Design the upper deck of a racing quadcopter. It ties four standoffs together and carries a marker fin in front and an antenna holder behind.

From the deck's centre, with y to the rear:
- Standoffs, 5 mm across with M3 threads, at (±11.25, ±25.25).
- The fin has a neck 4.3 mm wide that slides in from the front until its round end reaches y = -6.25. It grips a 2 mm sheet from both faces.
- The antenna holder slides on from behind, over a 2 mm sheet no more than 29.9 mm wide. Its solid middle widens to the rear with straight flanks: it needs |x| < 3.6 free at y = 23, |x| < 5.5 at y = 23.6, |x| < 8.2 at y = 29 and |x| < 8.7 from y = 30 on.
- A coax up to 3 mm thick drops through near the rear and must go in sideways, with its plug on.
- The flight boards below the deck are carried on M3 screws at (±10, ±10).

A knock of 50 N may hit the fin 45 mm above the deck. 400 a year, as light as possible.

Both add-ons grip a 2 mm sheet, and that settles the thickness. Phenolic laminate is light, and a router cuts the whole outline in one setting.

The front has a slot 4.8 mm wide that ends at y = -6, which gives the fin's neck 0.25 mm all round. Its mouth is rounded so that the neck finds its way in.

At the rear the plate splits into two ears, 29.1 mm across, so the holder has 0.4 mm a side. The notch between them leaves room for the holder's middle and runs on as a 3.5 mm slot, where a coax can slip in without threading its plug.

Screw holes are 3.1 mm, to keep the standoffs square. Outside them 1.6 mm of laminate remains. The sides draw in at the middle and a window opens the centre, both to save mass. Two 2 mm holes lie over the rear board screws, with 1.1 mm left beside them.

The part in CadQuery (millimetres):

```python
"""Top plate."""

import math
import cadquery as cq

STACK = 20  # 20 x 20 flight stack, M3
POST_ACROSS, POST_ALONG = 22.5, 50.5  # between the standoffs
POST_X, POST_Y = POST_ACROSS / 2, POST_ALONG / 2
PLATE_T = 2
LOCATE_D = 3.1
EAR_X, EAR_Y = 14.7, 27.2
TOP_EAR = [(12.8, 12, 20), (EAR_X, EAR_Y, 2), (9, 29.8, 2)]
TOP_WAIST = (9.2, 0, 14)
NOSE_NOTCH = (5.2, -21.8, 3)
COAX_SLOT_W, COAX_SLOT_END = 3.5, 13.3
TAIL_NOTCH = [(5.8, 23.4, 3), (COAX_SLOT_W / 2, 22, 2)]
TOP_WINDOW = [(0, 0, 2), (4.2, 2.4, 2), (4.2, 10, 1.1), (0, 7.4, 1.5)]  # half
TOP_HOLE_D = 2  # over the rear stack screws
KEEL_SLOT_W, KEEL_SLOT_END, KEEL_SLOT_LEAD = 4.8, -6, 0.7  # for the fin
POSTS = [(POST_X, POST_Y), (-POST_X, POST_Y), (-POST_X, -POST_Y), (POST_X, -POST_Y)]
STACK_HOLES = [(sx * STACK / 2, sy * STACK / 2) for sx, sy in ((1, 1), (-1, 1), (-1, -1), (1, -1))]


def both_sides(half):
    """The corners of a whole outline from those at x >= 0."""
    return half + [(-x, y, r) for x, y, r in reversed(half) if x]


def outline(corners):
    """A closed wire of straights and tangent arcs, from corners (x, y, radius)."""
    points = [cq.Vector(x, y) for x, y, _ in corners]
    bends = []
    for k, (here, (_, _, radius)) in enumerate(zip(points, corners)):
        back, on = (points[k - 1] - here).normalized(), (points[(k + 1) % len(points)] - here).normalized()
        half_angle = back.getAngle(on) / 2
        reach = radius / math.tan(half_angle)
        middle = here + (back + on).normalized() * (radius / math.sin(half_angle) - radius)
        bends.append((here + back * reach, middle, here + on * reach))
    last = bends[-1][2]
    path = cq.Workplane("XY").moveTo(last.x, last.y)
    for start, middle, end in bends:
        if (start - last).Length > 1e-6:
            path = path.lineTo(start.x, start.y)
        path = path.threePointArc((middle.x, middle.y), (end.x, end.y))
        last = end
    return path.close()


keel, coax = KEEL_SLOT_W / 2, COAX_SLOT_W / 2
half = [(keel, KEEL_SLOT_END, keel), (keel, NOSE_NOTCH[1], KEEL_SLOT_LEAD), NOSE_NOTCH,
        *[(x, -y, r) for x, y, r in reversed(TOP_EAR)], TOP_WAIST, *TOP_EAR, *TAIL_NOTCH, (coax, COAX_SLOT_END, coax)]
plate = (
    outline(both_sides(half)).extrude(PLATE_T)
    .cut(outline(both_sides(TOP_WINDOW)).extrude(PLATE_T))
    .faces(">Z").workplane(origin=(0, 0, PLATE_T))
    .pushPoints(POSTS).hole(LOCATE_D)
    .pushPoints([(x, y) for x, y in STACK_HOLES if y > 0]).hole(TOP_HOLE_D)
)

result = plate
```
